The base of a robot arm has a window at the back through which its wiring is fitted. This part closes the window and carries the base's plug sockets. Heights are from the floor face of the base, widths from its middle.

- Window: 340 wide, from 50 to 200 high, in a flat machined face at least 450 wide and 235 high.
- M6 threads in the base at ±62 and ±186, at heights 37 and 213.
- One power socket: opening 36 x 114, four M4 screws at 32 x 130.
- One signal socket: opening 36 x 67, four M4 screws at 32 x 83.
- Three round sockets with M14x1 thread.
- A battery board, 84 x 84, must come out from behind while all cables stay plugged. Its cover has four M4 screws on a 106 circle.
- An earth screw M6.
- People pull and push plugs here; splashes and dust.
- 1,500 a year.

The plate is all openings and threads in one plane, so it is laser-cut from S235, then drilled and tapped.

It is 6 mm thick, so the M4, M6 and M14x1 threads can be cut straight into it and no nuts are needed behind the panel. At 400 x 200 it overlaps the window by 30 mm at the sides and 25 mm above and below, which gives room for a gasket and the eight 6.6 mm screw holes.

The two large sockets stand side by side at one end, with 39 mm between their openings. The round ones form a column at 35 mm pitch in the middle. At the other end a 90 x 90 hatch lets the 84 mm board through with 3 mm to spare all round, well clear of the sockets, so no plug has to be drawn to change the batteries.

The plate is painted, except for its threads and the earth point, which must make contact.

The model, in CadQuery:

```python
"""Connector plate, lying on its outer face: x is the width from the base's middle, y the height from its floor face.
The face at z = 6 lies against the base, and the earth screw goes in from there."""

import math
import cadquery as cq


def circle_of(r, count, first=0.0, step=None, about=(0, 0)):
    """Points on a bolt circle."""
    turns = [math.radians(first + k * (step or 360 / count)) for k in range(count)]
    return [(about[0] + r * math.cos(a), about[1] + r * math.sin(a)) for a in turns]


THICK = 6
CLEARANCE = {3: 3.4, 4: 4.5, 5: 5.5, 6: 6.6, 8: 9, 10: 11, 12: 13.5, 16: 17.5, 20: 22}
PANEL_SCREWS = [(y, z) for y in (-186, -62, 62, 186) for z in (37, 213)]
PANEL_SOCKETS = [(-95, 125), (-20, 110)]  # power, encoders
SOCKET_SPANS = (130, 83)
SOCKET_SCREWS = [[(u, v / 2) for u in (-16, 16) for v in (-span, span)] for span in SOCKET_SPANS]
PULLER_SOCKET, USER_SOCKETS = (35, 75), [(35, 145), (35, 110)]  # the gripper's supply, sensor and bus
EARTH_STUD = (-145, 75)
BOARD_AT = (112, 115)
HATCH = 90
HATCH_SCREWS = circle_of(53, 4)


def shifted(points, by):
    return [(p[0] + by[0], p[1] + by[1]) for p in points]


def oblong(at, width, height, r):
    """A block of the plate's thickness with rounded corners, centred on a point."""
    return cq.Workplane("XY").center(*at).rect(width, height).extrude(THICK).edges("|Z").fillet(r)


plate = (
    oblong((0, 125), 400, 200, 8)
    .faces(">Z").workplane(origin=(0, 0, 0))
    .pushPoints(PANEL_SCREWS).hole(CLEARANCE[6])
    .pushPoints([PULLER_SOCKET, *USER_SOCKETS]).hole(14)
    .pushPoints([EARTH_STUD]).hole(6)
    .pushPoints([p for points, at in zip([*SOCKET_SCREWS, HATCH_SCREWS], [*PANEL_SOCKETS, BOARD_AT]) for p in shifted(points, at)]).hole(4)
)
for at, span in zip(PANEL_SOCKETS, SOCKET_SPANS):
    plate = plate.cut(oblong(at, 36, span - 16, 3))
plate = plate.cut(oblong(BOARD_AT, HATCH, HATCH, 4))

result = plate
```
